A 60 mm fan has to stand upright on a cooler's base, in front of a fin block, and come off with two screws. Design what holds it.

Datum: top of the base, below the middle of the fan's rear face; x across, y toward the fins. The fan's centre is at z = 30.4; its 4.3 mm holes are on a 50 mm square and take 5 mm thread-forming screws from behind. The blades reach a 27.6 mm radius. The fan's wires leave its face at the upper +x side, around x = 27, z = 50.

The fins begin at y = 4, x = ±28 (at -x only their folds reach so far; the last sheet ends at x = -26.7), and are 58.5 mm high, with a slot across the top from y = 6.6 to 7.6, 2.5 mm deep. More fins begin at y = 9.8 outside x = -28. M2.5 threads are at (±33, 3.8). A heat pipe stands beyond y = 8 at x = 34 to 40. Top limit z = 63.

Air must not leak between fan and fins. The fan weighs under 100 g and turns at up to 8,000 rpm. 30,000 a year.

One piece of 0.8 mm steel DC01 does the holding and most of the sealing. It is pierced, trimmed and bent in a progressive die and nickel plated against rust.

The plate behind the fan is open over a 62 mm circle cut to 55 mm square, almost to the blade tips, and is cut back further at the upper +x side for the wires. The 5.2 mm holes clear the screws, so any stock 60 mm fan fits.

Side and top flanges lap the fins by 4.4 and 3.7 mm, with about 1 mm of gap (2.3 mm to the last sheet at -x), and so close most of the space between fan and fins. Alone they would leak there, and through the 0.4 mm under the fan, and no leak is allowed. Soft, flame-retardant closed-cell foam tape therefore fills the gaps, each strip 0.5 to 0.7 mm thicker than its gap. On top of the fins it is 1.5 mm thick for 0.9 mm, 58 mm long to lie over the side strips' ends, and 5 mm wide from the fins' front edge, so that it covers the slot as well; it has a 5.4 x 0.8 mm hole for each tab. Down the fins' sides it is 4 mm wide from their front edge, to close the slot's ends too, 1.5 mm thick for 1 mm at +x and 3 mm for 2.3 mm at -x, and slanted at the upper end so that the feet slide past. On the base a strip 2 mm thick, 4 mm wide and 59 mm long fills the floor between fan and fins, and the plate's lower edge, 1.3 mm up, sinks into it. Foam plugs 3 mm square and 4 mm long, stuck to the plate and notched round the screw heads, fill the 3.2 mm between plate and fins at the two upper corners, where the side and top flanges don't meet, and foam is packed round the wires where they leave the fan. The strips stay on the cooler, so the fan still comes off with two screws. The flanges also stiffen the plate, which is only 2.3 mm wide beside the opening and 1.6 mm below it.

Two feet, 6 mm wide, turn outward to the M2.5 screws and stop short of the heat pipe. At the top, two 5.4 mm tabs drop 2.2 mm into the fins' slot with 0.1 mm on each face, so the upper end needs no screw. Reliefs beside each tab let it bend without tearing.

CAD program (CadQuery, mm):

```python
"""Fan bracket. The origin lies on the top of the base, under the middle of the face that carries the fan."""

import math

import cadquery as cq

TAB_SLOT = (-24.4, -23.4)
FAN = 60
FAN_PITCH = 50
FAN_Y, FAN_UP = -31, FAN / 2 + 0.4  # the frame stays clear of the base, so that the bracket's feet seat
SHEET, BEND_R = 0.8, 0.5
BEND_OUT = SHEET + BEND_R
BRACKET_X, BRACKET_H, SIDE_DEPTH, LID_DEPTH = 29.8, 60.2, 8.4, 7.7  # foam tape on the fins and the base fills the gaps to them
TAB_X, TAB_W, TAB_H, RELIEF_W, RELIEF_DEPTH = 17.8, 5.4, 3.9, 1, 1.9  # two tabs turn down from the top flange into the fins
TAB_Y = sum(TAB_SLOT) / 2 + SHEET / 2 - FAN_Y  # their rear face
OPENING_D, OPENING_W, OPENING_LEAD_Y = 62, 55, 20.5  # open to the blades' tips, and cut back over the lead
BRACKET_HOLE = 5.2
FOOT_X, FOOT_W, FOOT_HOLE = 35.8, 6, 2.9  # the right foot ends clear of the first heat pipe
FOOT_SCREW = (33, -27.2)


def bracket_opening():
    plane = cq.Workplane("XZ", origin=(0, 0, FAN_UP))
    lead = (
        plane.center(OPENING_W / 4, OPENING_LEAD_Y / 2)
        .rect(OPENING_W / 2, OPENING_LEAD_Y)
        .extrude(-SHEET)
        .edges("|Y")
        .fillet(1.5)
    )
    limits = plane.rect(OPENING_W, OPENING_W).extrude(-SHEET)
    return plane.circle(OPENING_D / 2).extrude(-SHEET).union(lead).intersect(limits)


def elbow(plane, a, b):
    """A bend's section: its outer corner at the origin, legs a along +x and b along +y."""
    inner = BEND_OUT - BEND_R * math.sqrt(0.5)
    outer = BEND_OUT - BEND_OUT * math.sqrt(0.5)
    return (
        cq.Workplane(plane)
        .moveTo(BEND_OUT, 0)
        .lineTo(a, 0)
        .lineTo(a, SHEET)
        .lineTo(BEND_OUT, SHEET)
        .threePointArc((inner, inner), (SHEET, BEND_OUT))
        .lineTo(SHEET, b)
        .lineTo(0, b)
        .lineTo(0, BEND_OUT)
        .threePointArc((outer, outer), (BEND_OUT, 0))
        .close()
    )


flat_x, side_top = BRACKET_X - BEND_OUT, BRACKET_H - BEND_OUT

# half the plate, with its side flange
side = elbow(
    cq.Plane((-BRACKET_X, 0, BEND_OUT), (1, 0, 0), (0, 0, 1)), BRACKET_X, SIDE_DEPTH
).extrude(side_top - BEND_OUT)

# foot
foot = elbow(
    cq.Plane((SHEET - BRACKET_X, BEND_OUT, 0), (-1, 0, 0), (0, 1, 0)),
    FOOT_X - BRACKET_X + SHEET,
    2 * BEND_OUT,
).extrude(FOOT_W)

# top flange
lid = elbow(
    cq.Plane((0, 0, BRACKET_H), (0, 1, 0), (-1, 0, 0)), LID_DEPTH, 2 * BEND_OUT
).extrude(flat_x)

# tab, between two reliefs
relief = (
    cq.Workplane("XY", origin=(-TAB_X, LID_DEPTH, BRACKET_H))
    .rect(TAB_W + 2 * RELIEF_W, 2 * RELIEF_DEPTH)
    .extrude(-SHEET)
)
tab = elbow(
    cq.Plane((-TAB_X, TAB_Y, BRACKET_H), (0, -1, 0), (1, 0, 0)), 2 * BEND_OUT, TAB_H
).extrude(TAB_W / 2, both=True)

foot_hole = (
    cq.Workplane("XY", origin=(-FOOT_SCREW[0], FOOT_SCREW[1] - FAN_Y, 0))
    .circle(FOOT_HOLE / 2)
    .extrude(SHEET)
)
fan_holes = (
    cq.Workplane("XZ", origin=(0, 0, FAN_UP))
    .rarray(FAN_PITCH, FAN_PITCH, 2, 2)
    .circle(BRACKET_HOLE / 2)
    .extrude(-SHEET)
)

half = side.union(foot).union(lid).cut(relief).union(tab).cut(foot_hole)
bracket = half.union(half.mirror("YZ")).cut(bracket_opening()).cut(fan_holes)

result = bracket
```
